Lower nose cover of a delivery robot. Datum: floor under the drive axle's middle; x forward, y left, mm.
- Hangs from M4 standoffs ending at z 180: (87, ±215), (170, ±50).
- Goes on from the front, past two 14 mm posts at (95, ±193).
- A laser scanner at (218, 0) looks out over 240° just above z 180, from a slot whose back wall is at x 188, so nothing stands higher.
- A fisheye camera looks forward and 14° up from (256, 0, 155), through a 2 mm pane 38 high, 102 wide at its top and 72 at its bottom. Lens: 16 across.
- A rubber bumper is bonded round the nose from x 145, z 38 to 79. Behind it, at z 54, lies a ribbon switch whose lead passes inside.
- The chassis plate's top is at z 44, its nose at x 268.7 for |y| under 60.
- Castors sweep radius 59 about (190, ±100); rocking with their arms carries them up to 4.4 further forward.
- The side skirt's edge runs from x 103 at z 56 to x 27 at z 166.
- A foot on the bumper: 400 N.
- 2,000 a year.

A curved skin with a camera recess at 2,000 a year is an injection moulding: white PC-ABS, unpainted, 3 mm thick.

The wall leans out by 12 mm between shelf and hem. That clears the castors and lets the piece draw upward. The camera's recess opens toward the top, so it draws the same way; only the lens hole and the switch lead's hole need a slide.

The shelf at z 180 takes the four screws from below, where they stay hidden. Slots open to the rear let the cover slide past the posts.

A seat raised 0.8 mm frames the bumper and gives the glue a defined area.

A foot on the bumper would hang on the shelf alone. Two ribs therefore run down inside the nose at y ±24 and end 0.5 mm above the chassis plate. Under 400 N they land on it with about 30 mm² between them, so 13 MPa.

Thick spots would sink the visible face. A core that ran straight on below the recess would leave about 6 mm of wall there, so it steps out under the recess's lower edge and holds the wall to about 3 mm. Above the bumper the ribs meet the wall at most 1.8 mm thick, 60% of it. With 0.5° of draft a side and a foot of 1.25 mm they would reach 2.8 mm there, so they have 0.25° and a foot of 1 mm, and their slots in the core are polished along the draw.

The model, in FreeCAD:

```python
"""Front cover."""

import math
import FreeCAD as App
import Part
from FreeCAD import Vector

WALL = 3
SEAM = 0.5
DRAFT = 1
CORNER_R, ROOT_R = 1.5, 1  # inside corners between walls, and at the roots of ribs and bosses
CLEAR = {3: 3.4, 4: 4.5, 5: 5.5, 6: 6.6, 8: 9}
REAR_X = -20
LOW_PLAN = (261, 246, 520, 185)
HEM_Z = 37
SHELF_Z = 180
PLATE_Z = 44
SKIRT_EDGE = [(105, 25), (103, 56), (27, 166), (19, 181), (-3, 203)]
BUMPER_PAD, BUMPER_PAD_T = [(141, 25), (142, 53, 8), (169, 84, 6), (300, 84), (300, 25)], 0.8  # the raised seat that frames the bumper
RIBBON_Z = 54
FRONT_POSTS = [(x, s * y) for x, y in ((87, 215), (170, 50)) for s in (1, -1)]
FRAME_POSTS, POST_D = [(95, 193), (95, -193), (-108, 190), (-108, -190), (-125, 0)], 14
LIDAR_X = 218
LIDAR_VIEW = 240
SLOT_BACK = 188
FISHEYE_AT, FISHEYE_TILT = (256, 0, 155), 14

X, Z = Vector(1, 0, 0), Vector(0, 0, 1)


def sin(degrees):
    return math.sin(math.radians(degrees))


def cos(degrees):
    return math.cos(math.radians(degrees))


def tan(degrees):
    return math.tan(math.radians(degrees))


# looks forward, tilted up; its y runs upward
FISHEYE_PLANE = App.Placement(
    Vector(*FISHEYE_AT),
    App.Rotation(
        Vector(0, 1, 0),
        Vector(-sin(FISHEYE_TILT), 0, cos(FISHEYE_TILT)),
        Vector(cos(FISHEYE_TILT), 0, sin(FISHEYE_TILT)),
        "ZXY",
    ),
)


def line(start, end):
    return Part.LineSegment(start, end).toShape()


def figure(points):
    """A polygon; a third number rounds that corner."""
    corners = [Vector(p[0], p[1], 0) for p in points]
    count = len(points)
    bends = []
    for i, corner in enumerate(corners):
        if len(points[i]) == 2:
            bends.append((corner, corner, corner))
            continue
        radius = points[i][2]
        back = (corners[i - 1] - corner).normalize()
        ahead = (corners[(i + 1) % count] - corner).normalize()
        half = back.getAngle(ahead) / 2
        reach = radius / math.tan(half)
        middle = corner + (back + ahead).normalize() * (radius / math.sin(half) - radius)
        bends.append((corner + back * reach, middle, corner + ahead * reach))
    edges = []
    for i, (start, middle, end) in enumerate(bends):
        if len(points[i]) > 2:
            edges.append(Part.Arc(start, middle, end).toShape())
        edges.append(line(end, bends[(i + 1) % count][0]))
    return Part.Wire(edges)


def both_sides(points):
    """A half outline at +y, closed by its mirror image."""
    return [*points, *((x, -y) for x, y in points[::-1])]


def across(points, y0=-300, y1=300):
    """An (x, z) outline drawn across the robot."""
    face = Part.Face(figure(points))
    face.Placement = App.Placement(Vector(0, y1, 0), App.Rotation(X, 90))
    return face.extrude(Vector(0, y0 - y1, 0))


def taper(plane, *sections):
    """A ruled loft through (height, wire) sections over a plane."""
    wires = []
    for z, wire in sections:
        place = plane * App.Placement(Vector(0, 0, z), App.Rotation())
        wires.append(wire.transformed(place.toMatrix()))
    return Part.makeLoft(wires, True, True)


def outline(plan, grow=0):
    """The base's outline: a nose arc, two corner arcs, straight sides and a half circle."""
    nose, half, r_nose, r_corner = plan
    y, x_nose = half - r_corner, nose - r_nose
    turn = math.degrees(math.asin(y / (r_nose - r_corner)))
    x = x_nose + (r_nose - r_corner) * cos(turn)
    return Part.Wire([
        Part.makeCircle(r_nose + grow, Vector(x_nose, 0, 0), Z, -turn, turn),
        Part.makeCircle(r_corner + grow, Vector(x, y, 0), Z, turn, 90),
        line(Vector(x, half + grow, 0), Vector(REAR_X, half + grow, 0)),
        Part.makeCircle(half + grow, Vector(REAR_X, 0, 0), Z, 90, 270),
        line(Vector(REAR_X, -half - grow, 0), Vector(x, -half - grow, 0)),
        Part.makeCircle(r_corner + grow, Vector(x, -y, 0), Z, -90, -turn),
    ])


def level_edges(shape, z):
    return [e for e in shape.Edges if all(abs(v.Z - z) < 1e-4 for v in e.Vertexes)]


def midpoint(edge):
    return edge.discretize(3)[1]


def inside_corners(shape, least=30):
    """The edges along which two faces meet in a hollow, and turn by more than this angle."""
    found = []
    for edge in shape.Edges:
        faces = shape.ancestorsOfType(edge, Part.Face)
        if len(faces) != 2:
            continue
        point = midpoint(edge)
        one, other = (f.normalAt(*f.Surface.parameter(point)) for f in faces)
        if math.degrees(one.getAngle(other)) > least:
            # square to the bisector there is material only if the corner is hollow
            if shape.isInside(point + (one - other) * 0.1, 1e-6, False):
                found.append(edge)
    return found


def tier(*rows):
    """A body through rows of (plan, grow, z); a fourth number rounds the edge at that row."""
    body = taper(App.Placement(), *[(row[2], outline(*row[:2])) for row in rows])
    for row in (r for r in rows if len(r) > 3):
        body = body.makeFillet(row[3], level_edges(body, row[2]))
    return body


def behind_skirt_edge(shift):
    return [*((x + shift, z) for x, z in SKIRT_EDGE), (SKIRT_EDGE[-1][0] + shift - 8, 240), (-320, 240), (-320, SKIRT_EDGE[0][1])]


def behind_slot(back):
    """The plan of all that lies behind the lidar's field, set back by this much."""
    lean = LIDAR_VIEW / 2 - 90
    apex = LIDAR_X + 4 - back / cos(lean)
    return figure(both_sides([(SLOT_BACK - back, (apex - SLOT_BACK + back) / tan(lean)), (apex - 280 * tan(lean), 280), (-280 - back, 280)]))


def front_body(inset):
    return tier((LOW_PLAN, 12 - inset, HEM_Z - inset), (LOW_PLAN, -inset, SHELF_Z - inset, 5 - inset))


def scoop(grow):
    """The fisheye's recess, open toward the lidar slot."""
    def mouth(flare):
        return figure([(-63 - flare, 45), (-38 - flare, -22 - flare / 2, 10), (38 + flare, -22 - flare / 2, 10), (63 + flare, 45)])
    return taper(FISHEYE_PLANE, (-grow, mouth(grow / 2)), (16, mouth(24 + 2 * grow)))


def front_windows():
    fisheye = FISHEYE_PLANE.multVec(Vector(0, 0, -WALL / 2))
    return [
        Part.makeCylinder(19 / 2, 125, fisheye - X * 5, X),
        Part.makeCylinder(8 / 2, 113, Vector(LOW_PLAN[0] + 7, 0, RIBBON_Z), X),
    ]


def bumper_seat(grow):
    return tier((LOW_PLAN, 12 + BUMPER_PAD_T + grow, HEM_Z), (LOW_PLAN, BUMPER_PAD_T + grow, SHELF_Z))


def slot(x0, x1, y, r):
    return Part.Wire([
        Part.makeCircle(r, Vector(x1, y, 0), Z, -90, 90),
        line(Vector(x1, y + r, 0), Vector(x0, y + r, 0)),
        Part.makeCircle(r, Vector(x0, y, 0), Z, 90, 270),
        line(Vector(x0, y - r, 0), Vector(x1, y - r, 0)),
    ])


def rib(plane, length, height, root, draft):
    """A drafted rib along the plane's x."""
    return taper(plane, *[(z, figure(both_sides([(length / 2 - less, root / 2 - less), (less - length / 2, root / 2 - less)]))) for z, less in ((-1, 0), (height, (height + 1) * tan(draft)))])


def front_moulding():
    part = front_body(0).cut(scoop(0))
    part = part.fuse(bumper_seat(0).common(across(BUMPER_PAD))).removeSplitter()

    # the core steps out under the scoop's lower edge, so that the wall stays about 3 thick
    core = front_body(WALL).cut(taper(
        FISHEYE_PLANE,
        (-WALL, figure([(-66, 45), (-38.6, -23.5, 10), (38.6, -23.5, 10), (66, 45)])),
        (16, figure([(-94, 45), (-60.6, -38.5, 10), (60.6, -38.5, 10), (94, 45)])),
    ))
    part = part.cut(core)
    part = part.makeFillet(CORNER_R, [e for e in inside_corners(part) if midpoint(e).z > FISHEYE_AT[2] - 15])  # behind the scoop
    part = part.cut(across(behind_skirt_edge(2.2)))

    opening = taper(App.Placement(), (SHELF_Z - 10, behind_slot(32)), (SHELF_Z + 1, behind_slot(32.2)))
    sides = [(-238.5, 160), (238.5, 160), (238, 190), (-238, 190), (-238.5, 160)]
    between = Part.Face(Part.makePolygon([Vector(-60, y, z) for y, z in sides])).extrude(Vector(260, 0, 0))
    part = part.cut(opening.common(between))

    for x, y in FRAME_POSTS[:2]:  # slots that pass the frame posts
        r, depth = (POST_D + 3) / 2, WALL + 1
        part = part.cut(taper(
            App.Placement(),
            (SHELF_Z - depth, slot(x - 40, x, y, r + depth * tan(DRAFT))),
            (SHELF_Z, slot(x - 40, x, y, r)),
        ))
    for x, y in FRONT_POSTS:
        part = part.cut(Part.makeCylinder(CLEAR[4] / 2, WALL, Vector(x, y, SHELF_Z - WALL)))

    for y in (24, -24):  # ribs that stand on the bottom plate when the bumper is trodden on; at most 1.8 thick at the visible wall, against sink marks
        down = App.Placement(Vector(264, y, FISHEYE_AT[2]), App.Rotation(X, 180))
        stand = rib(down, 22, FISHEYE_AT[2] - PLATE_Z - SEAM, 2, 0.25)
        part = part.fuse(stand.common(front_body(1)).cut(scoop(1))).removeSplitter()
        part = part.makeFillet(ROOT_R, [e for e in inside_corners(part) if abs(midpoint(e).y - y) < 2 and e.Length > 10])
    return part


result = front_moulding().cut(front_windows())
Part.show(result)
```
